A laser scanner's dome pokes out of a drone's hood. Two crossing guards keep rock and cage rods off it; this is one of them, and both should be the same piece.

Heights are from the dome's base, radii from its axis.
- Dome: 23 mm radius, 24 mm high. Keep at least 12 mm away from it.
- Hood sockets: 3.4 mm holes at 40 mm radius, opposite each other. For one guard their floors lie at -11 mm in front and -4 mm behind; for the other, which crosses it at a right angle, both are 3.2 mm higher.
- The scanner looks out sideways all round, so each leg may hide no more than 5 degrees.
- Load: 35 N pressing down on the top.
- It is glued in place. Wet and dusty air; 40 a year.

The view limits the thickness. At 40 mm radius a 3 mm rod hides 3 / 40 rad, or 4.3 degrees, so I use 3 mm round rod and no flat strip.

One half circle of 40 mm radius joins the two sockets, with straight legs of 15.5 mm in front and 8.5 mm behind to suit their floors. It leaves 15.5 mm beside the dome and 19 mm above it. The second hoop sits 3.2 mm higher, so the two pass at the crown with 0.2 mm between them and need no different shape.

For 35 N on the crown, an arch hinged at its ends bends with 0.182 x 35 x 40 = 255 N mm. The rod's section modulus is 2.65 mm³, so the stress is 96 MPa, about half the yield of 5052-H32. That alloy also bends cold without cracking, and one bend makes the whole piece.

CAD program (FreeCAD, mm):

```python
"""Scanner hoop. z = 0 is the centre of its half circle: 4.5 mm above the dome's base for the lower hoop, 7.7 mm for the upper. The front leg is at +x."""

import FreeCAD as App
import Part
from FreeCAD import Vector

HOOP_R = 40
HOOP_D = 3
HOOP_LEGS = (15.5, 8.5)


def make_scanner_hoop():
    front = Part.makeCylinder(HOOP_D / 2, HOOP_LEGS[0], Vector(HOOP_R, 0, -HOOP_LEGS[0]))
    profile = Part.Face(Part.Wire(Part.makeCircle(HOOP_D / 2, Vector(HOOP_R, 0, 0))))
    arc = profile.revolve(Vector(0, 0, 0), Vector(0, -1, 0), 180)
    rear = Part.makeCylinder(HOOP_D / 2, HOOP_LEGS[1], Vector(-HOOP_R, 0, 0), Vector(0, 0, -1))
    return arc.multiFuse([front, rear]).removeSplitter()


result = make_scanner_hoop()
Part.show(result)
```
